Please design the outer cover for one side of a plier handle. It is what the hand feels, and it closes the pivot hardware in.

Take the front post as datum, x to the rear post, y to the side where the pocket tools come out, z outward from the steel wall that it lies on. Posts 4.9 across pass through at (0, 0) and (86, 0). Their fasteners have heads 8 across, which must seat at z = 1.5; the front one pulls with 500 N all the time. Loose pins end 0.1 below the wall's face at (16.5, 1.8) and (75.5, -5.1), and the cover must keep them in.

A thumb reaches the tools near x = 66, down to about y = 4. With the handles folded, the other handle lies beyond y = -10 at the front post, -11.4 at x = 55 and -10.7 at the rear post.

No more than 12 g. Wet, salty hands; dark, without glare. 50,000 a year.

Twelve grams rules out steel: at about 3.6 cm³ it would weigh 28 g. Plastic would creep, because the front head presses on 31 mm² with 500 N, a steady 16 MPa. So it is 5052 aluminium, good in salt water, coined in closed dies and anodised dark grey. It weighs about 10 g.

The plate is 2.5 thick with a flat back that shuts both pins in. Spot faces 8.4 across take the heads and leave 1.5 under them. The holes are 5.

Near x = 66 the edge dips in a broad curve to about y = 3.5, and a shallow cone, sloping at 9 degrees, leads the thumb down to the tools. The back bulges to y = -11.1, inside the room that the other handle leaves. The rim has 3 degrees of draft to leave the die and a 1.2 bevel for the hand. A long groove, up to 0.9 deep, runs along the front half, and a second shallow scoop lies at the back edge. These two and the thumb's cone are up to 0.9 deep where they meet the rim. They would cut right through a 0.7 bevel, by up to 0.2, and leave a bare corner at the front end, under the thumb (x = 58 to 68) and at the back (x = 61 to 71). The 1.2 bevel reaches below them, and about 0.3 of it is left where they are deepest. Beside the front post the groove stops at y = 4, which keeps a narrow flat between the head's seat and the bevel.

The model, in FreeCAD:

```python
"""Upper near scale. Here z runs into the handle, opposite to the brief's: the back is on z = 0 and the face toward -z."""

import math
import FreeCAD as App
import Part
from FreeCAD import Vector

BORE_D = 5
PIVOTS = 86
# The bevel reaches below the groove and the scoops, which are up to 0.9 deep at the rim
SCALE_T, SCALE_DRAFT, SCALE_BEVEL, SEAT_D, SEAT_Z = 2.5, 3, 1.2, 8.4, 1.5
BACK = (55, -11.8, 500)
EDGE = [(-4.6, -8.8, 4), (-8.6, -3, 2), (-3.7, 5.5, 2), (5.5, 7, 4), (10, 6, 8), (52.5, 8.3, 2), (66, 0, 20),
        (80, 8.7, 4), (89, 8.5, 2), (94.4, -3, 2), (90.7, -9.8, 3)]
GROOVE = [(-10, -8.5, 4.5, 0.9), (0, -7.3, 4, 0.9), (10, -5.3, 3.7, 0.9), (20, -2.3, 3.8, 0.9), (30, 1.6, 5, 0.7), (45, 8, 8.8, 0.2)]
SCOOPS = [(64, 11, 13, 9), (67, -51, 45, 9)]


def rounded(corners, z=0, inset=0):
    """A closed wire of lines and tangent arcs through corners, which run clockwise, at height z and moved in by inset."""
    points = [Vector(x, y, 0) for x, y, _ in corners]
    arcs = []
    for k, (_, _, radius) in enumerate(corners):
        into = (points[k] - points[k - 1]).normalize()
        out = (points[(k + 1) % len(points)] - points[k]).normalize()
        half = into.getAngle(out) / 2
        reach = radius * math.tan(half)
        sagitta = radius * (1 / math.cos(half) - 1)
        arc = []
        for point, along in [
            (points[k] - into * reach, into),
            (points[k] + (out - into).normalize() * sagitta, into + out),
            (points[k] + out * reach, out),
        ]:
            inward = Vector(along.y, -along.x, 0).normalize()
            arc.append(point + inward * inset + Vector(0, 0, z))
        arcs.append(arc)
    edges = []
    for k, (start, middle, end) in enumerate(arcs):
        edges.append(Part.LineSegment(arcs[k - 1][2], start).toShape())
        edges.append(Part.Arc(start, middle, end).toShape())
    return Part.Wire(edges)


# A scale as coined, its back on z = 0
outline = [*EDGE, BACK]
draft = SCALE_T * math.tan(math.radians(SCALE_DRAFT))
scale = Part.makeLoft([rounded(outline), rounded(outline, SCALE_T, draft)], True, True)
rim = [edge for edge in scale.Edges if edge.BoundBox.ZMin > SCALE_T - 0.01]
scale = scale.makeChamfer(SCALE_BEVEL, rim)

sections = []
for x, low, high, depth in GROOVE:
    center = Vector(x, (low + high) / 2, SCALE_T + depth / 4)
    ellipse = Part.Ellipse(
        center + Vector(0, (high - low) / 2, 0), center + Vector(0, 0, 1.25 * depth), center
    )
    sections.append(Part.Wire([ellipse.toShape()]))
scale = scale.cut(Part.makeLoft(sections, True, False, False, 8))

for x, y, radius, slope in SCOOPS:
    run = 0.5 / math.tan(math.radians(slope))
    scoop = Part.makeCone(radius - 3 * run, radius + run, 2, Vector(x, y, SCALE_T - 1.5))
    scale = scale.cut(scoop)

# Pivot bores and seats for the heads, then mirrored, which brings the face to -z
for x in (0, PIVOTS):
    scale = scale.cut(Part.makeCylinder(BORE_D / 2, SCALE_T + 2, Vector(x, 0, -1)))
    scale = scale.cut(Part.makeCylinder(SEAT_D / 2, SCALE_T, Vector(x, 0, SEAT_Z)))
result = scale.removeSplitter().mirror(Vector(0, 0, 0), Vector(0, 0, 1))
Part.show(result)
```
